A toy car's drive wheel needs a hub to carry its soft tyre and turn with its axle.

Start from the gear case's outer wall and measure outward. The steel axle, 2.0 mm across and knurled up to 2.2 mm where the hub sits, ends at 7.7 mm. The opening in the car's floor ends at 8.5 mm. The tyre is 6 mm wide, with a bore of 21.5 mm and an outside of 28 mm; it is stretched on from the outer side, and must not creep inward against the case.

The motor can bring 19 mN·m, and each wheel carries about 1 N. The wheel is pushed on after the axle has its gear. It runs on indoor floors. 400,000 are needed each year.

The axle's end and the case wall leave room for a hub 7 mm long, with 0.7 mm of air to the case.

It is moulded in ABS as a cup, open toward the case: a rim with a 1.4 mm wall, a 1.5 mm web at the outer face and a boss in the middle. That keeps the walls even and the wheel light, and shows a closed face outside.

The rim is 22 mm across, 0.5 mm more than the tyre's bore, so the tyre grips by its own stretch. A flange of 23.6 mm, 1 mm thick, stops it on the case side. The outer 0.5 mm of the rim tapers, so the tyre starts easily.

The boss is 4.8 mm across and runs the full 7 mm. Its 1.98 mm bore, with a lead-in on the side from which the axle enters, is pressed over the knurl. At a radius of 1 mm, 19 mN·m means 19 N spread over that length.

CAD program (CadQuery, mm):

```python
"""Hub. z = 0 is its open face, 0.7 mm from the gear case's outer wall; z runs outward."""

import cadquery as cq

BOSS_D = 4.6
FLOOR_T = 1.5
WHEEL_W = 6
RIM_D = 22
RIM_FLANGE = 1
PRESS_BORE = 1.98


def boss(d, root, tip, draft=0.6):
    """A boss or cored hole, d across at the root, that narrows to the tip."""
    plane = cq.Plane(origin=(0, 0, root), xDir=(1, 0, 0), normal=(0, 0, tip - root))
    return cq.Workplane(plane).circle(d / 2).extrude(abs(tip - root), taper=draft)


width = RIM_FLANGE + WHEEL_W
result = (
    boss(RIM_D + 1.6, 0, RIM_FLANGE, draft=0)
    .union(boss(RIM_D, RIM_FLANGE, width - 0.5))
    .union(boss(RIM_D - 0.14, width - 0.5, width, draft=35))
    .cut(boss(RIM_D - 2.8, 0, width - FLOOR_T))
    .union(boss(BOSS_D + 0.2, width - FLOOR_T, 0))
    # A through bore along z with a lead-in at z = 0.
    .cut(boss(PRESS_BORE, 0, width, draft=0))
    .cut(boss(PRESS_BORE + 0.4, 0, 0.35, draft=35))
)
```
